Cover for the top of a mower's generator housing. It comes off whenever the drive belt is tightened. One a machine, 300 a year.

Heights are from the deck's top, x forward from the machine's centre. The housing's two walls have ledges at 230, with M5 nuts at x = -262 and -106, 113 mm to each side of the centre line. The walls' outer faces are at 125 each side and their front edges at x = -84. Behind stands a control box, reaching to x = -282. A lever's grip overhangs the right wall by 15 mm, from 240 up. Just ahead hangs the engine's rope handle, 72 mm wide. Its nearest corner is at x = -79, its underside at 232, and a gloved hand must close round it. The lid may be pushed sideways with 200 N, and it gets rained on.

The ledges already stiffen the housing, so the lid can be a flat sheet with no bends: 1.5 mm DC01, lasered and powder coated. Four 5.5 mm holes match the nuts. A 200 N push is 50 N a screw.

It measures 196 x 250 mm. The sides are flush with the walls, and the rear edge stops 2 mm from the control box. The lid lifts a few millimetres, then slides left from under the lever's grip.

With a straight front edge only 5 mm would be left behind the rope handle, too little for fingers. I cut a notch 26 mm deep and 204 mm wide into that edge, which makes about 31 mm. Its inner corners have a radius of 18 and the outer ones 4, so that gloves don't catch.

The part in build123d (millimetres):

```python
"""Housing lid. z = 0 is its underside, 230 above the deck's top; x and y are the machine's."""

from build123d import *

CLEAR = {3: 3.4, 4: 4.5, 5: 5.5, 6: 6.6, 8: 9, 10: 11}  # clearance holes
THIN = 1.5
BOX_X = -284
HOUSING_X = (BOX_X, -84)
HOUSING_HALF = 125
HOUSING_LID_X, HOUSING_NOTCH, HOUSING_NOTCH_HALF, HOUSING_NOTCH_R = -280, 26, 102, 18
HOUSING_SCREWS = [(x, y) for x in (-262, -106) for y in (-113, 113)]


def outline(*corners):
    """A polygon; a corner's third number is its radius."""
    with BuildSketch() as shape:
        with BuildLine():
            Polyline(*[c[:2] for c in corners], close=True)
        make_face()
        for x, y, r in (c for c in corners if len(c) == 3):
            fillet(shape.vertices().sort_by_distance((x, y, 0))[0], r)
    return shape.sketch


rear, front, y = HOUSING_LID_X, HOUSING_X[1], HOUSING_HALF
half = [(rear, y, 3), (front, y, 3), (front, HOUSING_NOTCH_HALF, 4), (front - HOUSING_NOTCH, HOUSING_NOTCH_HALF, HOUSING_NOTCH_R)]
with BuildPart() as lid:
    extrude(outline(*half, *[(x, -y, r) for x, y, r in reversed(half)]), amount=THIN, dir=(0, 0, 1))
    with Locations(*HOUSING_SCREWS):
        Hole(CLEAR[5] / 2)

result = lid.part
```
